Each cabinet door shuts with a quarter-turn lever. We need the tongue that the lever swings behind a fixed strike plate.

The lever's spindle ends in a 7 mm square, 2.8 mm long, with an M5 button screw and its 9.5 mm head to hold the tongue on. The strike's edge is 37 mm from the spindle's axis and the plate runs on to 67 mm, where the post begins. With the door fully shut, the strike's rear face lies 0.1 mm in front of the tongue. A rubber buffer has to be squeezed by 0.5 mm to get there, so the tongue must catch a door that still stands slightly open and pull it in. Someone may tug the shut door with 80 N at the latch. There are three doors a machine, so 600 a year.

The tongue is a flat bar with round ends, 18 mm wide and 3 mm thick. That is 0.2 mm more than the square's length, so the screw clamps it. It reaches 58 mm from the axis, which puts 21 mm behind the strike and leaves 9 mm to the post.

Pulling the door in is the job of a ramp along the leading edge. It is 6 mm wide and takes 2 mm off the face toward the strike. The edge is then 1 mm thick and slips behind the strike while the door stands up to 2 mm open; turning the lever draws it onto its buffer. The ramp starts 18 mm from the axis, so the metal round the hole stays whole.

That hole is the weak place, with 10.8 mm of width left. A tug of 80 N gives 80 × 33.4 / (10.8 × 3² / 6) = 165 N/mm², under the 235 of S235.

The outline and the 7.2 mm square hole are laser cut, and the ramp is ground. Tumbling smooths the sliding edge before zinc plating.

The model, in FreeCAD:

```python
"""Latch cam."""

import FreeCAD as App
import Part
from FreeCAD import Vector

CAM = (58, 18, 3)
CAM_SQUARE = 7
CAM_RAMP = (6, 2, 18)

(length, w, t), (ramp, rise, start) = CAM, CAM_RAMP
r = w / 2
end = length - r

outline = Part.Wire([
    Part.LineSegment(Vector(0, -r, 0), Vector(end, -r, 0)).toShape(),
    Part.Arc(Vector(end, -r, 0), Vector(length, 0, 0), Vector(end, r, 0)).toShape(),
    Part.LineSegment(Vector(end, r, 0), Vector(0, r, 0)).toShape(),
    Part.Arc(Vector(0, r, 0), Vector(-r, 0, 0), Vector(0, -r, 0)).toShape(),
])
cam = Part.Face(outline).extrude(Vector(0, 0, t))

side = CAM_SQUARE + 0.2
cam = cam.cut(Part.makeBox(side, side, t + 2, Vector(-side / 2, -side / 2, -1)))

corners = [
    Vector(start, -w / 2, 0),
    Vector(start, ramp - w / 2, 0),
    Vector(start, -w / 2, rise),
]
wedge = Part.Face(Part.makePolygon(corners + corners[:1])).extrude(Vector(length, 0, 0))
cam = cam.cut(wedge)

result = cam.removeSplitter()
Part.show(result)
```
